A flat carrier for a flying radar's electronics, three a year. It slides sideways into a cage 164 mm wide, between end frames 184 mm apart. All fixings are M3, and positions are x, y in mm from the centre, x toward an end frame.

- To the frames, from above: (±87, ±55).
- Radar housing, hung below with its open side up: (±48.5, 16 and 64).
- Regulator board, on posts above: (-18 and 38, 22 and 58).
- Logger, on 30 mm spacers above: (±37, -62 and -14).
- Inertial unit, above: (-19, -46) and (11, -30).
- Altimeter, below, looking down: (31, -38) and (65, -38).
- Sleeved leads with small plugs pass down to the radar near (-38, 40) and to the altimeter near (66, -10).
- The load is 0.4 kg in all, with landings at 3 g. The inertial unit needs a stiff base.

Everything mounts on one of two faces, so a flat plate is enough. In a 3 g landing it carries 12 N. Taken at the middle of the 174 mm between the frame screws, that is 0.52 N m, or about 2.4 MPa in a plate 144 mm wide and 3 mm thick. Strength would allow less, but 3 mm keeps the base stiff under the inertial unit.

Phenolic laminate is light and doesn't conduct, so a chafed lead or a loose screw can't short through the plate. It is routed from sheet in one set-up, with no tooling to pay for.

The plate is 183 mm long, which leaves 0.5 mm at each frame when it slides in. All 20 screw holes are 3.4 mm, enough for small errors between units. Two 12 mm holes pass the leads with their plugs on. There is also a 24 x 88 mm opening near one end, and the edges beside it still see only about 2 MPa.

The model, in build123d:

```python
"""Payload shelf."""

from build123d import *

M3_CLEAR = 3.4
THICK_T = 3
SHELF, SHELF_SCREW = (183, 144), (87, 55)
SHIELD_Y = 40
SHIELD_SCREWS = [(x, y) for x in (-48.5, 48.5) for y in (-24, 24)]
REGULATOR_AT = (10, 40)
REGULATOR_SCREWS = [(x, y) for x in (-28, 28) for y in (-18, 18)]
LOGGER_AT = (0, -38)
LOGGER_SCREWS = [(x, y) for x in (-37, 37) for y in (-24, 24)]
IMU_AT = (-4, -38)
IMU_SCREWS = [(-15, -8), (15, 8)]
ALTIMETER_AT = (48, -38)
ALTIMETER_SCREWS = [(-17, 0), (17, 0)]
SHELF_WAYS = [(-38, 40), (66, -10)]


def spots(points, at=(0, 0)):
    return [(at[0] + x, at[1] + y) for x, y in points]


def four(x, y):
    return [(a, b) for a in (-x, x) for b in (-y, y)]


with BuildPart() as shelf:
    with BuildSketch():
        RectangleRounded(*SHELF, 5)
        with Locations(*SHELF_WAYS):
            Circle(6, mode=Mode.SUBTRACT)
        with Locations((-68, 0)):
            RectangleRounded(24, 88, 8, mode=Mode.SUBTRACT)
        with Locations(*four(*SHELF_SCREW), *spots(SHIELD_SCREWS, (0, SHIELD_Y)), *spots(REGULATOR_SCREWS, REGULATOR_AT), *spots(LOGGER_SCREWS, LOGGER_AT),
                       *spots(IMU_SCREWS, IMU_AT), *spots(ALTIMETER_SCREWS, ALTIMETER_AT)):
            Circle(M3_CLEAR / 2, mode=Mode.SUBTRACT)
    extrude(amount=THICK_T)

result = shelf.part
```
